A free-running wheel axle of a toy car turns in this block, which a parent can prise off to replace a bent axle. It presses on two pegs of the car's floor, each 4.9 mm across and 1.7 high, 8 mm apart; the axle is 4.8 mm across and runs crosswise midway between them, 5.8 mm above the floor. Along the axle there are 8.2 mm between its turning collar and the car's side wall, and above, a thin rib of the cover ends 9.8 mm from the floor over the middle. The axle turns at about 410 rpm without grease under 0.9 N, and now and then a hand on the car loads its wheel with 36 N, 19 mm outside the block's middle. The car has two, so 40,000 are made a year.

Two pegs at 8 mm suggest a toy brick of one by two, and I give the block that shape: 15.8 x 7.8 x 9.6 mm. The 7.8 leaves 0.2 mm to the collar and to the wall, and the 9.6 leaves 0.2 under the cover's rib. That rib matters, because a hard press on the wheel pushes the block upward off its pegs.

It is moulded in ABS. Two side pins meet in the bore, which is 5.0 mm for 0.2 mm of play, with flared mouths.

Each socket is 4.96 mm wide and clears its peg, except on four lands 1 mm wide that grip by 0.1. The lands give a firm hold that can be undone again. Above the sockets the block is hollowed on both sides of the bore, up to 1.5 mm under its top, and keeps a 1.2 mm wall on each side of it. Under the bore, though, a solid core is left between the sockets, 3.3 mm high and 3.0 wide at its narrowest, and that can sink. Before the mould is cut, the core needs a slot from below, 1 mm wide, 5 long in the axle's direction and 2 deep, which leaves 1 mm to each socket and 1.3 to the bore. Two hollow studs finish the top.

The part in CadQuery (millimetres):

```python
"""Hub block. A brick with a cross bore, in which a front axle runs"""

import math

import cadquery as cq

PITCH, PLATE, PLAY = 8, 3.2, 0.1
STUD_D, STUD_H = 4.9, 1.7  # a brick leaves 4.8 for a stud, and so grips it
RECESS = 2
WALL, THIN, RIB = 1.5, 1.2, 1
DRAFT = 0.5
RUN, LEAD = 0.2, 0.3  # play between moulded pieces, lead-in chamfer
GRIP, SLIP = 0.1, 0.06  # a press fit: tight across the faces that grip, clear between them
CLUTCH_W = 1
SEAM_Z = PLATE
FRONT_Z = 9
BLOCK_L, BLOCK_W, BLOCK_H = 2 * PITCH - 2 * PLAY, PITCH - 2 * PLAY, 3 * PLATE
BLOCK_BORE_D = 5
HOLLOW_STUD_D = 3
SIDES = (-1, 1)


def grip_ribs(d, width, count, height, start=0):
    """Ribs along a bore, which grip a pin of diameter d"""
    ribs = cq.Workplane().polarArray(d / 2, start, 360, count).rect(RIB, width).extrude(height)
    return ribs.cut(cq.Workplane().circle((d - GRIP) / 2).extrude(height))


bore_z = FRONT_Z - SEAM_Z
outline = cq.Sketch().rect(BLOCK_L, BLOCK_W).vertices().fillet(0.8)
block = cq.Workplane().placeSketch(outline).extrude(BLOCK_H, taper=DRAFT)
studs = (
    cq.Workplane(origin=(0, 0, BLOCK_H))
    .rarray(PITCH, 1, 2, 1)
    .circle(STUD_D / 2)
    .circle(HOLLOW_STUD_D / 2)
    .extrude(STUD_H)
)
block = block.union(studs)

# Sockets for the base's pegs, each with four lands
socket = (
    cq.Workplane()
    .circle((STUD_D + SLIP) / 2)
    .extrude(RECESS)
    .cut(grip_ribs(STUD_D, CLUTCH_W, 4, RECESS, 45))
)
socket_lead = cq.Workplane(obj=cq.Solid.makeCone(STUD_D / 2 + RUN, STUD_D / 2 - RUN, 2 * RUN))
for side in SIDES:
    place = (side * PITCH / 2, 0, 0)
    block = block.cut(socket.translate(place)).cut(socket_lead.translate(place))

# The sockets go on upward beside the bore
pocket_r = STUD_D / 2 - PLAY
pocket_x = BLOCK_BORE_D / 2 + THIN
pocket_y = math.sqrt(pocket_r**2 - (pocket_x - PITCH / 2) ** 2)
pocket = (
    cq.Workplane(origin=(0, 0, RECESS))
    .moveTo(pocket_x, -pocket_y)
    .threePointArc((PITCH / 2 + pocket_r, 0), (pocket_x, pocket_y))
    .close()
    .extrude(BLOCK_H - WALL - RECESS, taper=DRAFT)
)
block = block.cut(pocket).cut(pocket.mirror("YZ"))

bore = (
    cq.Workplane("XZ", origin=(0, 0, bore_z))
    .circle(BLOCK_BORE_D / 2)
    .extrude(BLOCK_W / 2, both=True)
)
block = block.cut(bore)
for side in SIDES:
    bore_lead = cq.Solid.makeCone(
        BLOCK_BORE_D / 2 + LEAD + PLAY,
        BLOCK_BORE_D / 2,
        LEAD + PLAY,
        cq.Vector(0, side * BLOCK_W / 2, bore_z),
        cq.Vector(0, -side, 0),
    )
    block = block.cut(cq.Workplane(obj=bore_lead))

result = block
```
